A microscope stage slides 30 mm fore and aft on a fixed bed. A pinion on the moving stage rolls along a rack on the bed, and that rack is the part wanted.

Positions are from the light axis and the bed's underside:

- The pinion has 24 teeth, module 0.5, 20°, with 0.05 mm of backlash cut into it. Its vertical axis lies 48 mm to the right and travels from 46 to 16 mm behind the light axis. Its teeth reach from 3.5 mm below the underside to 1.5 mm above.
- The bed's underside ends 31.4 mm to the right. It has two M3 threads 28 mm to the right, at 44 and 16 mm behind the axis.
- The moving stage passes 3.5 mm above the underside.

Fitters must be able to set the mesh to no play with hand tools. A 20 N push on the rim of the 24 mm knob puts 20 × 12 / 6 = 40 N on the teeth. Annual need: 2,000.

The pinion runs well outside the bed, so this rack is a plate: 42 mm long, 18 mm wide and 3 mm thick. It lies flat under the bed and reaches 11 mm past its edge to the pinion. Its length covers the 30 mm of travel with 5 and 7 mm to spare.

It is sawn from brass C360 bar and drilled, and the teeth are cut along one edge. At 40 N a tooth root sees 6 × 40 × 1.07 / (3 × 1.24²) = about 56 MPa, low for brass.

The two holes are 3.4 mm for M3 screws, so the rack can shift 0.2 mm each way before it is tightened. Its nominal place is 0.06 mm closer to the pinion than standard. That takes up 2 × 0.06 × tan 20° = 0.044 mm of the 0.05 mm backlash.

The teeth lie 14 mm outside the screw line. The screws resist that twist with 40 × 14 / 28 = 20 N each.

The model, in CadQuery:

```python
"""Stage rack. The light axis is x = y = 0, with x to the front and y to the right; the bed's underside is at z = 130."""

import math
import cadquery as cq

MESH_SET = 0.06


def tan(degrees):
    return math.tan(math.radians(degrees))


MODULE = 0.5
BED_Z = (130, 138)
CONTROL = cq.Vector(-39, 48, 0)
Y_TEETH = 24
Y_RACK = (-51, -9)
RACK_T = 3
Y_RACK_BACK = 24.5
Y_RACK_HOLES = [(x, Y_RACK_BACK + 3.5) for x in (Y_RACK[0] + 7, Y_RACK[1] - 7)]


def racked(blank, place, span):
    """Rack teeth along x from the place, pointing along y; a tooth stands at the place, on the pitch line."""
    step, gap = math.pi * MODULE, MODULE * math.pi / 4
    half = [(gap - 1.25 * MODULE * tan(20), -1.25 * MODULE), (gap + 1.2 * MODULE * tan(20), 1.2 * MODULE)]
    outline = [*half, *[(-u, v) for u, v in half[::-1]], half[0]]
    centres = [((k + 0.5) * step, 0) for k in range(math.floor(span[0] / step), math.ceil(span[1] / step))]
    gaps = cq.Sketch().push(centres).polygon(outline)
    return blank.cut(cq.Workplane("XY", origin=place).placeSketch(gaps).extrude(10, both=True))


Y_MESH = CONTROL + cq.Vector(0, MESH_SET - MODULE * Y_TEETH / 2, BED_Z[0])
Y_RACK_BOLT_D = 3 + 0.4  # with room to set the mesh

blank = (
    cq.Workplane("XY", origin=(Y_RACK[0], Y_RACK_BACK, BED_Z[0] - RACK_T))
    .box(Y_RACK[1] - Y_RACK[0], Y_MESH.y + MODULE - MESH_SET - Y_RACK_BACK, RACK_T, centered=False)
    .faces(">Z")
    .workplane(origin=(0, 0, BED_Z[0]))
    .pushPoints(Y_RACK_HOLES)
    .hole(Y_RACK_BOLT_D)
)

result = racked(blank, Y_MESH.toTuple(), [x - CONTROL.x for x in Y_RACK])
```
